Two body shells of a robot meet in an upright seam on each side. At chest height, something must hold both shells to the inner frame.

Datum: the robot's axis, with x to the side, y backward and z from the floor.
- Frame: two upright profiles with their outer faces at x = 90 and their slots at y = ±55. The slots take M4 nuts at z = 650.
- Shells: 3 mm plastic. At the screws, the outer face is at x = 161.7 at z = 650. It leans inward by 4.4 degrees as it rises, and by 3 degrees from the seam toward front and back. Each shell takes one M3 countersunk screw, at y = -18 and y = +18.
- Rubber washers, 14 mm wide, 3 mm thick and squeezed to 2.5, lie behind the shells.
- The shell screws go in from outside, when nobody can reach behind.
- Load: children leaning on the shell.
- 40 a year, alike for left and right.

The bracket has to span about 66 mm from frame to skin and offer a leaning seat at the end. One strip of 2 mm 5052 sheet does this with two bends, and at 40 a year a laser and a brake need no tool.

The inner flange lies flat on both uprights, with 4.5 mm holes at y = ±55. The web runs outward at about z = 665. The outer flange turns down with the shell's 4.4 degrees and lies, at the screws, 5.5 mm inside its outer face: 3 mm of shell and 2.5 mm of squeezed rubber. It does not follow the 3 degrees in plan. Across a washer these make 0.7 mm, so the rubber is squeezed to between 2.1 and 2.9 mm and still bears all over.

Since nobody can hold a nut there, the outer flange has two 4.25 mm holes, +0.08 and -0, for self-clinching M3 nuts. They are drilled. At the shank's nominal 4.2 mm they would be 0.05 mm too small for it to enter surely.

In plan, the bracket tapers from 128 mm at the uprights to 56 mm at the skin. The wide end takes both uprights, and the narrow end needs only the two shell screws. Turned half round, the same piece serves the other side.

The part in OpenSCAD (millimetres):

```openscad
// Upper bracket.

$fn = 96;
eps = 0.01;

// z, half width, then the other sizes of the body at that height
BODY_ROWS = [
    [315, 236, -182, 199, 2.5, 3.5], [335, 235, -181, 198, 2.5, 3.5], [355, 227, -181, 196, 2.8, 3.6],
    [380, 204, -179, 192, 3.5, 3.8], [411, 185, -173, 186, 4.5, 4], [450, 178, -165, 179, 5.2, 4],
    [500, 174, -154, 171, 5.8, 4], [620, 165, -131, 152, 7, 4], [750, 155, -109, 130, 8.5, 4],
    [840, 148, -96, 112, 9, 3.6], [873, 141, -91, 96, 9, 3.2], [894, 125, -88, 78, 8, 2.8],
    [905, 96, -84, 55, 7, 2.4], [910, 54, -66, 35, 4, 2.1], [911.5, 18, -18, 16, 2, 2]
];
SHELL_WALL = 3;  // what forming leaves of 5 mm sheet
BODY_DRAFT = 3;
UPRIGHT_X = 80;
UPRIGHT_Y = 55;
PROFILE = 20;
SHELL_LEVEL = 650;
SHELL_SCREW_Y = 18;
SHELL_PAD = 3;
CLEAR_M4 = 4.5;
CLINCH_HOLE = 4.25;  // +0.08 and -0, for the 4.2 shank of a self-clinching M3 nut

// The body's side is a curve that passes through the rows and never overshoots them.
function span(k) =
    let (d = BODY_ROWS[k + 1] - BODY_ROWS[k])
    norm([d[0], max(abs(d[1]), abs(d[2]), abs(d[3]))]);

function rate(k, i) = (BODY_ROWS[k + 1][i] - BODY_ROWS[k][i]) / span(k);

function slope(k, i) =
    let (p = rate(max(k - 1, 0), i), q = rate(min(k, len(BODY_ROWS) - 2), i))
    p * q > 0 ? 2 * p * q / (p + q) : 0;

function blend(k, i, t) =
    (1 + 2 * t) * pow(1 - t, 2) * BODY_ROWS[k][i]
    + t * pow(1 - t, 2) * span(k) * slope(k, i)
    + t * t * (3 - 2 * t) * BODY_ROWS[k + 1][i]
    + t * t * (t - 1) * span(k) * slope(k + 1, i);

// How far along span k the curve reaches height z, by bisection
function place_at(k, z, from = 0, to = 1, n = 30) =
    let (t = (from + to) / 2)
    n == 0 ? t
    : blend(k, 0, t) < z ? place_at(k, z, t, to, n - 1)
    : place_at(k, z, from, t, n - 1);

function body_half_width(z) =
    let (k = max([for (j = [0 : len(BODY_ROWS) - 2]) if (BODY_ROWS[j][0] <= z) j]))
    blend(k, 1, place_at(k, z));

function arc(centre, r, from, to, n = $fn / 4) =
    [for (i = [0 : n]) let (a = from + (to - from) * i / n) centre + r * [cos(a), sin(a)]];

BRACKET_SUNK = SHELL_WALL + SHELL_PAD - 0.5;
thickness = 2;
radius = 2;  // inside the bends
outer = radius + thickness;

z = SHELL_LEVEL;
inner = UPRIGHT_X + PROFILE / 2;

// At the left side seam, but as deep as the shells' outer face lies at the screws
lean = atan((body_half_width(z - 10) - body_half_width(z + 10)) / 20);
drop = SHELL_SCREW_Y * tan(BODY_DRAFT);
seat = [body_half_width(z) - drop, z];

// Ends of the sloping flange's outer face, in x and z
out = [cos(lean), sin(lean)];
down = [sin(lean), -cos(lean)];
low = seat - BRACKET_SUNK * out + 9 * down;
high = seat - BRACKET_SUNK * out - 15 * down;

// z points out of the shell, y runs aft
module at_seat() {
    translate([seat[0], 0, seat[1]])
        rotate([0, 90 - lean, 0])
            children();
}

// The section of the bent sheet
module section() {
    upright_bend = [inner + outer, high[1] - outer];
    shell_bend = [high[0] - outer * (1 - sin(lean)) / cos(lean), high[1] - outer];
    polygon(concat(
        [low],
        arc(shell_bend, outer, lean, 90),
        arc(upright_bend, outer, 90, 180),
        [[inner, z - 9], [inner + thickness, z - 9]],
        arc(upright_bend, radius, 180, 90),
        arc(shell_bend, radius, 90, lean),
        [low - thickness * out]
    ));
}

// Wide at the upright, narrow at the shell
module outline() {
    half = [[inner - 1, UPRIGHT_Y + 9], [inner + 10, UPRIGHT_Y + 9], [high[0] - 10, 28], [high[0] + 10, 28]];
    polygon(concat(
        [for (p = half) [p[0], -p[1]]],
        [for (i = [3 : -1 : 0]) half[i]]
    ));
}

difference() {
    intersection() {
        rotate([90, 0, 0])
            linear_extrude(height = 2 * (UPRIGHT_Y + 9 + eps), center = true)
                section();
        translate([0, 0, z])
            linear_extrude(height = 60, center = true)
                outline();
    }

    for (y = [-UPRIGHT_Y, UPRIGHT_Y])
        translate([inner - eps, y, z])
            rotate([0, 90, 0])
                cylinder(d = CLEAR_M4, h = thickness + 2 * eps);

    at_seat()
        for (y = [-SHELL_SCREW_Y, SHELL_SCREW_Y])
            translate([0, y, -BRACKET_SUNK - 3])
                cylinder(d = CLINCH_HOLE, h = 4);
}
```
